We need something to hold a small video camera in the nose of a quadcopter, between two plates 25 mm apart.

Datum: craft centre, nose toward -y, z = 0 on the lower plate. Two nylon hexagon posts, 5.5 across flats, stand at (±19.5, -83.5). They may be turned to any angle. They hang from the upper plate while the lower one is off, and that is when the camera goes on. The posts alone must set the gap between the plates.

The camera has a holder 16 mm square and 10 deep with a 1.2 mm board behind it. Its M12 lens barrel carries a 16 mm lock ring in front. The lens axis passes through (0, -81.5, 15.5), pointing forward and 15 degrees up. All of it weighs 8.5 g.

It flies outdoors and gets bumped. Students change cameras often, so no loose hardware please. 50 a year.

The posts are the only thing to hold on to, and their angle is unknown, so a hexagonal socket won't do. Two round, slit clips grip the posts' corners instead. Corners measure 6.35 mm across and the bore is 6.15, so each clip springs open by 0.2 mm at any angle. A lead-in at the top helps it slide up from below.

I print it in PETG, standing upright, so that the layers run round the clips and the spring load doesn't pull them apart. The height is 24.6 mm, which leaves 0.4 mm to the plates.

Between the clips a 2.4 mm wall leans with the lens. The lens screws into the holder through it, and the lock ring clamps the wall. The 12.6 mm hole is a blunt teardrop, which prints without support. Two 2 mm cheeks, 16.6 mm apart, keep the holder square with 0.3 mm of play on each side.

The model, in build123d:

```python
"""Camera mount. Two spring clips for the nose posts, a tilted wall for the lens, and cheeks that keep the camera square."""

import math
from build123d import *

PLATE_T = 3
GAP = 25
LEG_H = 10
Z_LOWER = LEG_H
Z_POST = Z_LOWER + PLATE_T
POST_OUT, POST_IN = 83.5, 19.5
POST_AF = 5.5
MOUNT_H, MOUNT_FRONT, MOUNT_BACK = GAP - 0.4, -86.8, -62  # the posts alone set the gap
CLIP_WALL, CLIP_SLIT, CLIP_LEAD_IN, CAMERA_PLAY = 1.35, 2.8, 0.4, 0.3
CLIP_GRIP = 0.2  # each slit, round clip springs open by so much on its post's corners, however the post is turned
CLIP_BORE = POST_AF / math.cos(math.radians(30)) - CLIP_GRIP
CLIP_R = CLIP_BORE / 2 + CLIP_WALL
MOUNT_WALL, CHEEK_T, CHEEK_FROM = 2.4, 2, -72
LENS_AT, LENS_TILT = (0, -81.5, Z_POST + 15.5), 15
BARREL_D = 12
HOLDER_W = 16
BOTTOM = (Align.CENTER, Align.CENTER, Align.MIN)
TOP = (Align.CENTER, Align.CENTER, Align.MAX)


def polar(r, angle, centre=(0, 0)):
    return (centre[0] + r * math.cos(math.radians(angle)), centre[1] + r * math.sin(math.radians(angle)))


def lens_plane(floor=0):
    """z along the optical axis, from the front of the mount's wall."""
    return Plane((LENS_AT[0], LENS_AT[1], LENS_AT[2] - floor), x_dir=(1, 0, 0), z_dir=(0, *polar(1, 180 - LENS_TILT)))


wall, cheek = lens_plane(Z_POST), HOLDER_W / 2 + CAMERA_PLAY + CHEEK_T
shoulder, clip_back, nose_posts = POST_IN - CLIP_R / 2, CLIP_R - POST_OUT, [(-POST_IN, -POST_OUT), (POST_IN, -POST_OUT)]
with BuildPart() as mount:
    with BuildSketch():
        with Locations((0, -POST_OUT)):
            SlotCenterToCenter(2 * POST_IN, 2 * CLIP_R)
        with Locations((0, MOUNT_FRONT)):
            Rectangle(2 * POST_OUT, CLIP_R, align=(Align.CENTER, Align.MAX), mode=Mode.SUBTRACT)
        Polygon((shoulder, clip_back), (shoulder - 2, CHEEK_FROM - 3), (cheek, CHEEK_FROM), (cheek, MOUNT_BACK), (-cheek, MOUNT_BACK), (-cheek, CHEEK_FROM), (2 - shoulder, CHEEK_FROM - 3),
                (-shoulder, clip_back), align=None)
    extrude(amount=MOUNT_H)
    with Locations(*[(x, y, MOUNT_H) for x, y in nose_posts]):
        CounterSinkHole(CLIP_BORE / 2, CLIP_BORE / 2 + CLIP_LEAD_IN, counter_sink_angle=60)
    with Locations(*nose_posts):
        Box(CLIP_SLIT, CLIP_R, MOUNT_H, align=(Align.CENTER, Align.MAX, Align.MIN), mode=Mode.SUBTRACT)
    with Locations(wall):
        Box(2 * (POST_IN - CLIP_R), 3 * GAP, GAP, align=BOTTOM, mode=Mode.SUBTRACT)
    with Locations(wall.offset(-MOUNT_WALL)):
        Box(2 * (cheek - CHEEK_T), 3 * GAP, 2 * GAP, align=TOP, mode=Mode.SUBTRACT)
    with BuildSketch(wall):  # a teardrop prints without support
        radius = BARREL_D / 2 + CAMERA_PLAY
        Circle(radius)
        Polygon(polar(radius, 45), (radius * (math.sqrt(2) - 1.1), 1.1 * radius), (radius * (1.1 - math.sqrt(2)), 1.1 * radius), polar(radius, 135), align=None)
    extrude(amount=-MOUNT_WALL, mode=Mode.SUBTRACT)

result = mount.part
```
